Two of these cross members carry a 380 kg aircraft on its two skids, and they are its only suspension. Please design one.

Datum: ground is z = 0, the centre plane x = 0. The skids are 32 mm tubes running fore and aft, with axes at x = ±635, z = 19. Each has a 4 mm hole in its top where a foot of the arch lands, within the arch's bore. The arch is joined rigidly to both. The body sits on it through two rubber-lined clamps at x = ±215, z = 298. Each grips 30 mm of straight, level, round bar or tube of 35 mm outside diameter. The belly is flat at z = 333.5.

In a level touchdown at 1.5 m/s, with the rotors still bearing the weight, each arch absorbs the energy of half the craft, 190 kg, and must spring back fully. It works outdoors, on grass and concrete. We need 40 a year.

The arch has to store ½ × 190 × 1.5² = 214 J without yielding, so it is a spring first and a leg second. I bend it from one 35 × 3 mm tube of 42CrMo4. The finished gear is hardened to 40 HRC, which gives a yield near 1100 MPa.

A leg force of 5.2 kN acts 420 mm outside the clamp. The stress is 5150 × 420 / 2225 = 970 MPa, and the legs give about 42 mm. Elastic energy goes with the square of the yield, so plain S355 would hold only a tenth as much.

The legs slope at 53° and the bends have a radius of 200 mm. That leaves the tube straight to x = ±325, well past the clamps. Each end is cut 9 mm short of the skid's axis and coped to its 32 mm diameter, so that it sits on the skid for welding. There it opens into the skid through the 4 mm hole, so that the arch breathes in welding and hardening. The hole must be clear, and the skids' ends stay open until the gear is hardened: a sealed tube can burst in the furnace.

The part in CadQuery (millimetres):

```python
"""Arch. x runs across the craft, y up and z aft; the origin is on the tube's axis in the centre plane, 298 above the ground."""

import math
import cadquery as cq

SKID_X = 635
SKID_D = 32
SHOE_T = 3
SKID_Z = SKID_D / 2 + SHOE_T
ARCH_Z, ARCH_D, ARCH_WALL, ARCH_BEND_R, ARCH_SLOPE = 298, 35, 3, 200, 53


def tan(degrees):
    return math.tan(math.radians(degrees))


ARCH_KNEE = SKID_X - (ARCH_Z - SKID_Z) / tan(ARCH_SLOPE)
COPE_BACK, COPE_D = 9, SKID_D  # the arch is cut off this far short of the skid's axis, then coped

run, rise = math.cos(math.radians(ARCH_SLOPE)), math.sin(math.radians(ARCH_SLOPE))
setback = ARCH_BEND_R * tan(ARCH_SLOPE / 2)  # from the knee to either end of its bend
end_x, end_y = SKID_X - COPE_BACK * run, SKID_Z - ARCH_Z + COPE_BACK * rise
bend_x, bend_y = ARCH_KNEE + setback * run, -setback * rise
flat_x = ARCH_KNEE - setback

path = (
    cq.Workplane("XY")
    .moveTo(-end_x, end_y)
    .lineTo(-bend_x, bend_y)
    .tangentArcPoint((-flat_x, 0), relative=False)
    .lineTo(flat_x, 0)
    .tangentArcPoint((bend_x, bend_y), relative=False)
    .lineTo(end_x, end_y)
)

tube = (
    cq.Workplane(cq.Plane(origin=(-end_x, end_y, 0), xDir=(0, 0, 1), normal=(run, rise, 0)))
    .circle(ARCH_D / 2)
    .circle(ARCH_D / 2 - ARCH_WALL)
    .sweep(path)
)

copes = (
    cq.Workplane("XY")
    .pushPoints([(-SKID_X, SKID_Z - ARCH_Z), (SKID_X, SKID_Z - ARCH_Z)])
    .circle(COPE_D / 2)
    .extrude(ARCH_D, both=True)
)

result = tube.cut(copes)
```
